People stand next to this engraver while a blue 450 nm beam burns wood. We want a screen round the spot that cuts the glare but still lets them see the work through goggles.

It hangs under the laser head's heat sink, which is 40 mm square. Datum is the sink's underside on the beam axis. There are M3 threads on a 30.4 mm square, for screws with 5.6 mm heads put in from below. A lens barrel, 19 mm across, reaches 12 mm down in the middle. Air from 24 grooves round the sink's left, right and front edges blows down and should pass the lens to keep smoke off.

The work lies 45 mm below the datum; leave at least 5 mm free above it. At the end of travel a rail passes, so nothing may stand out more than 21 mm from the axis. No load but its own weight. 2,000 a year.

The screen is an open-bottomed box in red-tinted acrylic, which absorbs blue and stays clear enough to look through. Moulding gives the thin box in one piece and spares gluing five cut panes.

It is 38 mm deep, so 7 mm stays free above the work. Walls are 1.5 mm thick. The outside is 39.8 mm square at the top and widens by 0.6° of draft to 40.6 mm at the rim. It then leaves the mould toward the open end and still keeps within 21 mm of the axis. The mould parts at the rim, and the gate sits there at the back.

The top must hold screws and yet let air in. I open it in a cross, 35.6 mm long with arms 23 mm wide. That clears the barrel by more than 7 mm all round and reaches the inner ends of the grooves. Four corner lugs remain, each just large enough for a 5.6 mm screw head beside the wall.

The part in FreeCAD (millimetres):

```python
"""Shield."""

import math

import FreeCAD as App
import Part
from FreeCAD import Vector

CLEAR_M3 = 3.4
SHIELD_HOLES = 30.4
SHIELD_HEIGHT, SHIELD_WALL, SHIELD_TOP, SHIELD_DRAFT, SHIELD_FILLET = 38, 1.5, 39.8, 0.6, 0.4
SHIELD_OPENING, SHIELD_OPENING_CORNER = (35.6, 23), 2  # a cross between the screws' lugs: the fins' air passes on through the shield, and keeps smoke off the lens


def square(pitch):
    return [(sx * pitch / 2, sy * pitch / 2) for sx, sy in ((-1, -1), (1, -1), (1, 1), (-1, 1))]


def rounded_square(size, radius, z):
    arcs = [
        Part.makeCircle(radius, Vector(x, y, z), Vector(0, 0, 1), start, start + 90)
        for (x, y), start in zip(square(size - 2 * radius), (180, 270, 0, 90))
    ]
    edges = []
    for arc, following in zip(arcs, arcs[1:] + arcs[:1]):
        edges.append(arc)
        edges.append(Part.makeLine(arc.valueAt(arc.LastParameter), following.valueAt(following.FirstParameter)))
    return Part.Wire(edges)


def shield_body(inset):
    """The shield's drafted outside, or with inset the room in it."""
    size, radius = SHIELD_TOP - 2 * inset, 2.2 - inset
    spread = (SHIELD_HEIGHT - inset) * math.tan(math.radians(SHIELD_DRAFT))
    top = rounded_square(size, radius, -inset)
    bottom = rounded_square(size + 2 * spread, radius + spread, -SHIELD_HEIGHT)
    body = Part.makeLoft([top, bottom], True, True)
    if inset:
        top_edges = [e for e in body.Edges if abs(e.CenterOfMass.z + inset) < 0.01]
        body = body.makeFillet(SHIELD_FILLET, top_edges)
    return body


shield = shield_body(0).cut(shield_body(SHIELD_WALL))

length, width = SHIELD_OPENING
opening = Part.makeBox(length, width, SHIELD_WALL, Vector(-length / 2, -width / 2, -SHIELD_WALL))
opening = opening.fuse(
    Part.makeBox(width, length, SHIELD_WALL, Vector(-width / 2, -length / 2, -SHIELD_WALL))
).removeSplitter()
corners = [e for e in opening.Edges if e.BoundBox.ZLength > SHIELD_WALL / 2]
opening = opening.makeFillet(SHIELD_OPENING_CORNER, corners)
shield = shield.cut(opening)

for x, y in square(SHIELD_HOLES):
    shield = shield.cut(Part.makeCylinder(CLEAR_M3 / 2, SHIELD_WALL, Vector(x, y, -SHIELD_WALL)))

result = shield.removeSplitter()
Part.show(result)
```
